Behind a robot joint's brake, one part has to centre an encoder's read head and a small bearing, carry the drive board and lead away its heat. Its datum is a step on the aluminium motor can, with a pilot of 112.98 mm, 2.5 mm high; three M3 threads in the can, on a 96 mm circle at 85°, 205° and 325°, are reached through the brake. The brake is 104 mm across and ends at 18.5 mm. The read head (56 mm across, two M2 on a 44 mm circle at 90° and 270°) mounts against a face at 28.5 mm, 0.5 mm off its rings, and the bearing (27 mm, 4 wide) starts there too. The board's underside lies at 38.5 mm, on three 6 mm posts with M3 studs on a 68 mm circle at 60°, 180° and 300°. Its motor bridge gives off its heat through a thermal pad, 46 x 9 mm and 5.5 mm thick, centred at x = -15, y = 15 and squeezed to 5 mm. Leads rise at 120°, 228° and 250°. The assembled joint enters its housing through a 123 mm bore; 1,000 are needed a year.

I make this a cup over the brake, turned from 6061, which conducts the board's heat down to the can. One turned piece also keeps head and bearing on the can's axis: a 113 mm bore fits the pilot, and the 56.04 and 27.04 mm seats are cut with it.

The skirt is 3 mm thick and the roof 6 mm, or 5 mm over the read head. The three screws stand 8.5 mm inside the skirt and are tightened to only 0.6 N m, so tightening bends the roof little; the 0.5 mm reading gap could not stand much.

Three windows, 26 mm wide, open roof and upper skirt at 0°, 120° and 240°. The leads pass through two of them, and a feeler can check the gap. Recesses 1 mm deep sink the 6 mm posts, which puts the board 5 mm above the roof.

CAD program (build123d, mm):

```python
"""Large encoder carrier."""

import math
from functools import cache
from types import SimpleNamespace
from build123d import *

FIT = 0.04  # added to the bores that take the bearing and the read head
PITCHES = {2: 0.4, 2.5: 0.45, 3: 0.5, 4: 0.7, 5: 0.8, 6: 1, 8: 1.25, 10: 1, 12: 1, 20: 1.5}
TAP_DRILLS = {2: 1.6, 2.5: 2.05, 3: 2.5, 4: 3.3, 5: 4.2, 6: 5, 8: 6.8, 10: 9, 20: 18.5}
CLEARANCE = {2: 2.4, 2.5: 2.9, 3: 3.4, 4: 4.5, 5: 5.5, 6: 6.6, 8: 9, 10: 11}
COUNTERBORES = {2: 4.4, 2.5: 5, 3: 6, 4: 7.6, 5: 9, 6: 11, 8: 14, 10: 18}
BOARD_T = 1.6
CAP_WELL = 8.4
BEARING_W = 7
TAIL_BEARING_W = 4
SHAFT_SEAL_W = 4
SPRING_GAP = 1.2
ENCODER_H = 10
CARRIER_T = 5
CARRIER_PILOT = 2.5
BOARD_GAP = 5
BOARD_POST = 6
WINDOW_CORNER = 5.5
HEAD_SINK = 1.5  # of the read head's screws, whose tips stay inside it
POST_ANGLE = 60
CARRIER_SCREW_ANGLE = 85


class Sizes(SimpleNamespace):
    """A named set of sizes."""
    __hash__ = object.__hash__


def joint_sizes(**given):
    """One size of joint. Its z runs along the axis, from the housing's rim at the output toward the board; in the large joint the can's step, the brief's datum, lies at z = 108.5."""
    j = Sizes(**given)
    j.spline_end = j.spline_z + j.spline_w
    j.race_z, j.race_d = j.spline_end + 1, j.spline_d + 2
    j.gear_end = j.spline_z + j.gear_l
    j.brim_z = j.gear_end - j.brim_t
    j.can_z = j.gear_end + j.plate_t
    j.shoulder = j.can_z + j.can_flange
    j.plate_end = j.can_z + 3.5
    j.stack_z = j.plate_end + 1.5 + j.winding
    j.stack_end = j.stack_z + j.stack
    j.can_floor = j.stack_end + j.winding + 1.5
    j.can_end = j.can_floor + BEARING_W + 2.5
    j.spring_seat = j.can_end - 1.5
    j.back_bearing_z = j.spring_seat - SPRING_GAP - BEARING_W
    j.brake_end = j.can_end + j.brake_l
    j.carrier_top, j.skirt_d = j.brake_end + ENCODER_H + CARRIER_T, j.carrier_d - 6
    j.tube_shoulder = j.spline_z - SHAFT_SEAL_W - 1
    j.web_z = j.tube_shoulder - 6
    j.board_z = j.carrier_top + BOARD_GAP
    j.top = j.board_z + BOARD_T + j.rear.cap_post + CAP_WELL
    j.mouth = j.cap = j
    return j


ARM_REAR = Sizes(name="Arm", post_circle=68, cap_post=35, board_d=92, tail_d=34, shaft_bore=25, nose_seal=(30, 37), tube_d=22, tube_bore=17, tube_end=20,
                 tail_bearing="6704", tail_bearing_d=27, encoder_d=56, head_circle=44, window=26, pad=(46, 9, -15, 15), phases="UWV", feeds=4)
LARGE = joint_sizes(
    name="Large", d=152, hub=87, reach=106, root=(148, 148), blend=6, ring_w=10.5, cap_h=51, slant=21, crown=133, panel=98,
    wall=5, dam=81, spigot_d=116, spigot_l=14, land=12, collar_d=122, seal_w=7, radial=(4, 12), radial_z=6, lip=3, skip=1, flange_screw=(5, 40),
    gear=32, gear_d=142, gear_l=42, gear_circle=132, gear_screw=(5, 50), tie_screw=(4, 35), brim_t=3.5,
    spline_z=8, spline_w=14, spline_d=110, spline_circle=100, flex_d=81, plate_t=6, can_flange=8, can_d=121, carrier_d=119,
    stator_d=115, rotor_d=74, rotor_bore=50, stack=25, winding=7, lead_r=45, lead_hole=9, shaft_d=40, bearing="6808",
    brake_d=104, brake_l=16, rear=ARM_REAR, motor_nm=4, brake_nm=4, rated=281, peak=433, speed=120,
    cam_seat=(38, 35.5), cam_ring=(36, 1.85, 3, 3.2), bearing_ring=(37.5, 1.85, 3.2), spring=(4, 0.55), carrier_circle=96,
    flange_metal="steel C45", gear_g=2940, stator_g=1000, rotor_g=400, brake_g=650)


def chamfered(points):
    """Corners (diameter, z) of a turned outline; a third number chamfers that corner."""
    out = []
    for k, (d, z, *size) in enumerate(points):
        if not size:
            out.append((d, z))
        for near in (points[k - 1], points[(k + 1) % len(points)]) if size else ():
            share = size[0] / math.hypot((near[0] - d) / 2, near[1] - z)
            out.append((d + (near[0] - d) * share, z + (near[1] - z) * share))
    return list(dict.fromkeys(out))


def half_section(points, plane=Plane.XZ):
    with BuildSketch(plane) as sketch:
        with BuildLine():
            Polyline([(d / 2, z) for d, z in chamfered(points)], close=True)
        make_face()
    return sketch.sketch


def bolt_circle(d, count, z, start=0, up=True):
    """Places on a face that looks up or down; their z points out of the face."""
    return [Rot(0, 0, start + 360 * k / count) * Pos(d / 2, 0, z) * Rot(0 if up else 180, 0, 0) for k in range(count)]


def plain(places, d, depth, through=True, ream=False, tap=0, mouth_d=0, mouth_l=0, cone=0):
    return Sizes(places=places, d=d, depth=depth, through=through, ream=ream, tap=tap, mouth_d=mouth_d, mouth_l=mouth_l, cone=cone)


def sunk(places, screw, sink, depth):
    return plain(places, CLEARANCE[screw], depth, mouth_d=COUNTERBORES[screw], mouth_l=sink)


def tapped(places, screw, length, through=False, depth=0):
    depth = depth or (length if through else length + 3 * PITCHES[screw])
    return plain(places, TAP_DRILLS[screw], depth, through, tap=screw, mouth_d=screw, mouth_l=length)


def drill(*patterns):
    """Cuts hole patterns into the part that is being built."""
    for holes in patterns:
        with Locations(*holes.places):
            if holes.cone:
                CounterSinkHole(holes.d / 2, holes.cone / 2, holes.depth, 90)
            elif 0 < holes.mouth_l < holes.depth:
                CounterBoreHole(holes.d / 2, holes.mouth_d / 2, holes.mouth_l, holes.depth)
            else:
                Hole((holes.mouth_d or holes.d) / 2, holes.depth)


def carrier_screw_places(j, z):
    return bolt_circle(j.carrier_circle, 3, z, CARRIER_SCREW_ANGLE)


def carrier_profile(j):
    """A cup over the brake, piloted on the motor can. It centres read head and tail bearing, and leads the bridge's heat to the can and the housing."""
    r, foot, head, top = j.rear, j.can_end - CARRIER_PILOT, j.brake_end + ENCODER_H, j.carrier_top
    seat, recess = r.tail_bearing_d + FIT, r.encoder_d + FIT
    return [(j.skirt_d, foot, 0.3), (j.carrier_d, foot, 0.3), (j.carrier_d, top, 1), (seat - 2, top), (seat - 2, head + TAIL_BEARING_W), (seat, head + TAIL_BEARING_W),
            (seat, head, 0.3), (recess, head), (recess, head - 1, 0.3), (j.skirt_d, head - 1)]


def carrier_holes(j):
    r, top = j.rear, j.carrier_top
    places = bolt_circle(r.post_circle, 3, top, POST_ANGLE)
    return [sunk(carrier_screw_places(j, top), 3, 3, CARRIER_T + 1), sunk(bolt_circle(r.head_circle, 2, top, 90), 2, HEAD_SINK, CARRIER_T),
            tapped(places, 3, CARRIER_T + 1, through=True), plain(places, COUNTERBORES[3], BOARD_POST - BOARD_GAP, False)]


def window_r(j):
    return j.rear.encoder_d / 2 + 1.5


@cache
def make_carrier(j):
    with BuildPart() as carrier:
        revolve(half_section(carrier_profile(j)), Axis.Z)
        with BuildSketch(Plane.XY.offset(j.brake_end)), PolarLocations(window_r(j), 3):  # windows for the leads
            RectangleRounded(j.carrier_d / 2, j.rear.window, WINDOW_CORNER, align=(Align.MIN, Align.CENTER))
        extrude(amount=ENCODER_H + CARRIER_T, mode=Mode.SUBTRACT)
        drill(*carrier_holes(j))
    return carrier.part


result = make_carrier(LARGE)
```
